People will walk on this lid. It covers a trough at the nose of a grinding machine, almost level with the shop floor, and keeps coolant and grit off a way cover that slides inside.

Measure heights from the inside of the trough's floor, and lengths from the machine's nose wall. The trough's two sides are 8 mm thick and 1,390 mm apart over their outer faces; the lid lies on their top edges, at 140. At its ends it fits between a flange, whose face is at 10, and an end plate, whose face is at 1,320 and whose top is at 148.

The way cover's ridge runs along the middle at a height of 125, and the lid must not touch it with a 1 kN person standing on its centre. The lid has to come off for cleaning. Three a year.

The lid must span 1,374 mm between the trough's sides and sag less than the 15 mm above the way cover's ridge. It is S235 plate, laser-cut and bent twice, with four pads welded on, and painted. Plain paint would be slippery under coolant, so the top coat has grit in it, except in a 35 mm circle round each lifting thread, where an eye bolt's collar must seat flat. It simply lies in place, with no screws to hold it, but at 1.6 × 1.3 × 0.008 × 7,850 = 130 kg it takes a hoist.

**Lifting.** A plain lid would give the hoist nothing to hold, so this one has four M12 threads for eye bolts, 550 mm to either side of the middle and 150 mm from the ends, each tapped through the plate and a 40 × 40 × 12 mm steel pad welded under it. The plate alone would give an eye bolt only 8 mm of thread; with the pad it has 20. The pads reach down to 128, where the way cover has fallen away from its ridge to about 105. Between lifts, flush set screws shut the threads.

**Thickness, 8 mm.** Treated as a beam 1,308 mm wide, the plate has I = 1,308 × 8³/12 = 55,800 mm⁴. It sags about 3 mm under its own weight and 5 mm under 1 kN, 8 in all. At 6 mm these become about 6 and 11, and the lid would rub on the cover. The top also comes level with the end plate at 148.

**Skirts.** Both side edges are bent down to 82 mm below the trough's rim, so that coolant drips off outside. The lid is 1,432 mm wide: with an inner bend radius of 12 mm, its flat part then just reaches past the trough's sides, and the bends don't ride on them.

**Length, 1,308 mm.** This leaves 1 mm at each end.

The model, in FreeCAD:

```python
"""Trough lid."""

import FreeCAD as App
import Part
from FreeCAD import Vector

PAN_T = 10
NOSE_TROUGH_L, NOSE_TROUGH_HALF, NOSE_TROUGH_H, NOSE_TROUGH_T = 1320, 695, 140, 8
BEND_R = 12
EYE_D, EYE_Y, EYE_IN = 12, 550, 150  # M12 threads for eye bolts: from the middle, and from the ends
EYE_PAD, EYE_PAD_T = 40, 12  # pads welded under them

START, END = PAN_T + 1, NOSE_TROUGH_L - 1
HALF = NOSE_TROUGH_HALF + 21
EDGE, BACK = NOSE_TROUGH_H - 82, NOSE_TROUGH_H + NOSE_TROUGH_T


def rounded_block(half, bottom, top, r):
    """A block with the two top edges that run along X rounded."""
    block = Part.makeBox(END - START, 2 * half, top - bottom, Vector(START, -half, bottom))
    edges = [e for e in block.Edges
             if abs(e.CenterOfMass.z - top) < 0.01 and abs(abs(e.CenterOfMass.y) - half) < 0.01]
    return block.makeFillet(r, edges)


# People walk on the top: its paint has grit in it
outside = rounded_block(HALF, EDGE, BACK, BEND_R + NOSE_TROUGH_T)
inside = rounded_block(HALF - NOSE_TROUGH_T, EDGE - 10, BACK - NOSE_TROUGH_T, BEND_R)

result = outside.cut(inside)

# Each thread runs through the plate and its pad
pad_foot = BACK - NOSE_TROUGH_T - EYE_PAD_T
for x in (START + EYE_IN, END - EYE_IN):
    for y in (-EYE_Y, EYE_Y):
        pad = Part.makeBox(EYE_PAD, EYE_PAD, EYE_PAD_T, Vector(x - EYE_PAD / 2, y - EYE_PAD / 2, pad_foot))
        thread = Part.makeCylinder(EYE_D / 2, EYE_PAD_T + NOSE_TROUGH_T + 2, Vector(x, y, pad_foot - 1))
        result = result.fuse(pad).cut(thread)
Part.show(result)
```
